A toy robot's wheel drive needs the fixed half of its gearbox, 200,000 a year. Positions are x and y (up) from the wheel axle, and z outward from the box's inner face. It carries the turning 2.5 mm axle, fixed pins of 2 × 10 at (-8.8, 7.4) and (3.1, 17.8), a turning 2 mm shaft at (-6.8, 18.7), and a motor at (12.9, 15.8), 20.1 across with flats 15.1 apart, whose face lies at z = -0.5 and bears a boss of 6.1 × 1.6. The turning shaft has a collar, 3 across, from z = 1 to 1.6, and a disc of 8.5 radius that lies inboard of z = -6.8 and whose hub ends at z = -2.3. Gears of up to 9.4 radius start at z = 1.7. A cover meets it at z = 5.5, with screws at (13, 26) and (-14.5, -5.3). The chassis offers two screw posts, 5.2 across and topped at y = 8.3, at z = -4.3 and x = -16.5 and 0.5, and below them two forks round z = 1, 2.1 wide and 26.1 over their ends, from y = -12.1 to -8.3. Its battery bay fills the room inboard of z = -0.5 up to y = 3.4, and two stops on it stand 0.2 behind the motor. A leaning child lifts the wheel with 45 N at z = 13.6.

All shafts must keep their distances, so one ABS moulding holds the inner end of every shaft and the motor. Its floor is 1.4 thick and its walls about 1.3.

The 45 N acts 17.9 mm outboard of the posts' screws, which makes 0.81 N m. Screws alone would let the box tilt. I add a tongue, 26 long and 2 thick, that stands in the forks with 0.05 of play a side. With two pads that lean on the posts it forms a couple some 17 mm high, so each end of that couple takes about 47 N. The shelf on the posts is 2.1 thick, and three gussets of 1.2 brace it.

The pins are pressed into 1.98 bores and stop on a floor at z = -1. Axle and shaft run in bores of 2.6 and 2.1. A sleeve 9.5 deep fits closely round the motor's flats, so it can't turn; the chassis's stops keep it from sliding out.

The part in build123d (millimetres):

```python
"""Gearbox case. The origin lies on the wheel axle at the box's inner face, and y is up in the robot.
UP and DOWN here mean outward and inward along z, and BACK means upward along y."""

import math
from build123d import *

UP = (0, 0, 1)
DOWN = (0, 0, -1)
BACK = (0, 1, 0)
RIGHT = (1, 0, 0)
DRAFT, RIB_DRAFT = 1.0, 0.8
PILOT, CLEAR, BOSS = 1.8, 2.4, 4.4
STOUT_BOSS = 5.2  # diameter of the chassis's posts under the shelf
MODULE = 0.5
PINION, WHEELS = 10, (36, 36, 30, 30)  # teeth, from the axle to the motor
TRAIN_ANGLES = (140, 80, -5, -12)  # direction from each shaft to the next
SHAFTS, PHASES = [(0, 0)], [0]
for teeth, angle in zip(WHEELS, TRAIN_ANGLES):
    centres = MODULE * (teeth + PINION) / 2
    SHAFTS.append((SHAFTS[-1][0] + centres * math.cos(math.radians(angle)), SHAFTS[-1][1] + centres * math.sin(math.radians(angle))))
    PHASES.append((angle + 180 - (180 - (angle - PHASES[-1]) * teeth) / PINION) % (360 / PINION))
OUTPUT_AT, THIRD_AT, SECOND_AT, FIRST_AT, MOTOR_AT = SHAFTS
LEVEL_A = (1.7, 3.6)
LEVEL_B = (4, 6)
CASE_T = 1.4
CASE_WALL = 1.3
CASE_SPLIT = 5.5
CASE_BOSS = 2.1
CASE_ROOM = [(OUTPUT_AT, 10.1), (MOTOR_AT, 5.2), (FIRST_AT, 8.6), (SECOND_AT, 8.6), (THIRD_AT, 10.1)]
CASE_SCREWS = [(13, 26), (-14.5, -5.3)]
LUGS, LUG_Z, LUG_Y = (-16.5, 0.5), -4.3, (8.3, 10.4)
GUSSETS, GUSSET_Y, GUSSET_T = (LUGS[0] + 3.7, LUGS[1] - 3.7, LUGS[1] + 3.7), (3.8, 15.5), 1.2  # they brace the shelf from below and above
FOOT_L = 26
FOOT_T = 2
FOOT_Y = -11.8
PIN_D, PIN_L, PIN_Z = 2, 10, -1
ENCODER_COLLAR = (3, 1, LEVEL_A[0] - 0.1)
PIN_SEAT = 1.98
PIN_RUN = 2.1
AXLE_RUN = 2.6
MOTOR_D = 20.1
MOTOR_FLATS = 15.1
MOTOR_BOSS = (6.1, 1.6)
MOTOR_Z = -0.5
MOTOR_SLEEVE = 10


def post(at, along, d, length, draft=0.0):
    """A round post that is d across at its start and grows by its draft."""
    plane = Plane(at, z_dir=along)
    if not draft:
        return Solid.make_cylinder(d / 2, length, plane)
    return Solid.make_cone(d / 2, d / 2 + length * math.tan(math.radians(draft)), length, plane)


def pilot(at, along, depth):
    """The hole in which a screw cuts its thread."""
    return post(at, along, PILOT, depth, -RIB_DRAFT)


def blade(at, along, wide, size, length, draft=RIB_DRAFT):
    """A rib whose section is size at its start (the first size lies along wide) and grows by its draft."""
    plane, grow = Plane(at, x_dir=wide, z_dir=along), 2 * length * math.tan(math.radians(draft))
    return Solid.make_loft([Wire.make_rect(*size, plane), Wire.make_rect(size[0] + grow, size[1] + grow, plane.offset(length))], ruled=True)


def wedge(*ends):
    """A rib between two level rectangles, each given as z, x from and to, y from and to."""
    return Solid.make_loft([Wire.make_polygon([(x0, y0, z), (x1, y0, z), (x1, y1, z), (x0, y1, z)]) for z, x0, x1, y0, y1 in ends], ruled=True)


def case_outline(grow):
    """A belt round the gears' rooms, grown by so much."""
    rounds, touches, edges = [(Vector(*at), r + grow) for at, r in CASE_ROOM], [], []
    for (a, ra), (b, rb) in zip(rounds, [*rounds[1:], rounds[0]]):
        touches.append(math.atan2((b - a).Y, (b - a).X) - math.acos((ra - rb) / (b - a).length))
    on = lambda k, angle: rounds[k % len(rounds)][0] + Vector(math.cos(angle), math.sin(angle)) * rounds[k % len(rounds)][1]
    for k, angle in enumerate(touches):
        turn = (angle - touches[k - 1]) % (2 * math.pi)
        edges += [Edge.make_three_point_arc(on(k, angle - turn), on(k, angle - turn / 2), on(k, angle)), Edge.make_line(on(k, angle), on(k + 1, angle))]
    return Face(Wire(edges))


def motor_outline(grow=0.0):
    with BuildSketch() as outline:
        Circle(MOTOR_D / 2 + grow)
        Rectangle(MOTOR_FLATS + 2 * grow, 2 * MOTOR_D, mode=Mode.INTERSECT)
    return outline.face()


with BuildPart() as case:
    extrude(case_outline(CASE_WALL + 0.05), CASE_SPLIT, taper=DRAFT)
    for x, y in CASE_SCREWS:
        add(post((x, y, 0), UP, BOSS + 0.5, CASE_SPLIT, -DRAFT))
        add(blade((0.87 * x, y - math.copysign(1.6, y), 0), UP, (x, y, 0), (3.4, 2.6), CASE_SPLIT, -DRAFT))
    with BuildSketch() as tongue:
        with Locations((0, FOOT_Y)):
            Rectangle(FOOT_L, 1 - FOOT_Y, align=(Align.CENTER, Align.MIN))
        chamfer(tongue.vertices().group_by(Axis.Y)[0], 0.6)
    extrude(amount=FOOT_T)
    extrude(Pos(*MOTOR_AT) * motor_outline(CASE_WALL + 0.2), CASE_T)
    extrude(Pos(*MOTOR_AT) * motor_outline(CASE_WALL + 0.2), -MOTOR_SLEEVE, taper=RIB_DRAFT)
    extrude(Pos(*MOTOR_AT, MOTOR_Z) * motor_outline(0.05), -MOTOR_SLEEVE, taper=-RIB_DRAFT, mode=Mode.SUBTRACT)
    extrude(Pos(0, 0, CASE_T) * case_outline(-0.07), CASE_SPLIT, taper=-DRAFT, mode=Mode.SUBTRACT)
    seats = [(THIRD_AT, LEVEL_A[0] - 0.1), (SECOND_AT, ENCODER_COLLAR[1] - 0.1), (FIRST_AT, LEVEL_B[0] - 0.2)]
    for at, seat in seats:
        add([post((*at, 0), DOWN, BOSS, CASE_BOSS, -DRAFT), post((*at, seat), DOWN, BOSS - 0.6, seat, DRAFT)])
    add(post((*SECOND_AT, seats[1][1]), UP, ENCODER_COLLAR[0] + 0.4, CASE_T), mode=Mode.SUBTRACT)
    # A shelf with two open slots for the screws that hold the drive down; under each, a pad leans on the chassis's post
    first, last, (low, top) = LUGS[0] - 3.2, LUGS[1] + 3.6, LUG_Y
    shelf = wedge((0.5, first, last, low - 0.05, top + 0.05), (LUG_Z - 2.2, first + 0.1, last - 0.1, low + 0.03, top - 0.03))
    add([wedge((0.4, x - GUSSET_T / 2 - 0.1, x + GUSSET_T / 2 + 0.1, *GUSSET_Y), (LUG_Z - 2, x - GUSSET_T / 2, x + GUSSET_T / 2, low - 0.6, top + 0.6)) for x in GUSSETS])
    add([wedge((0.4, x - 1, x + 1, GUSSET_Y[0], low + 0.5), (LUG_Z + STOUT_BOSS / 2 + 0.08, x - 0.9, x + 0.9, low - 2.8, low + 0.5)) for x in LUGS])
    add(shelf.cut(*(post((x, 0, LUG_Z), BACK, CLEAR, 20) + blade((x, sum(LUG_Y) / 2, LUG_Z), DOWN, RIGHT, (CLEAR, 4), 3, 2) for x in LUGS)))
    add([post((*at, -MOTOR_SLEEVE - 1), UP, d, 20) for at, d in ((OUTPUT_AT, AXLE_RUN), (SECOND_AT, PIN_RUN))], mode=Mode.SUBTRACT)
    add([post((*at, PIN_Z), UP, PIN_SEAT, PIN_L) for at in (THIRD_AT, FIRST_AT)], mode=Mode.SUBTRACT)  # the pins stop on the floor
    add([post((*MOTOR_AT, -1), UP, MOTOR_BOSS[0] + 0.1, 4), *(pilot((x, y, CASE_SPLIT), DOWN, CASE_SPLIT) for x, y in CASE_SCREWS)], mode=Mode.SUBTRACT)
    add([post((*at, seat), DOWN, PIN_D + 0.55, 0.35, -45) for at, seat in seats], mode=Mode.SUBTRACT)  # lead-in for the pins

result = case.part
```
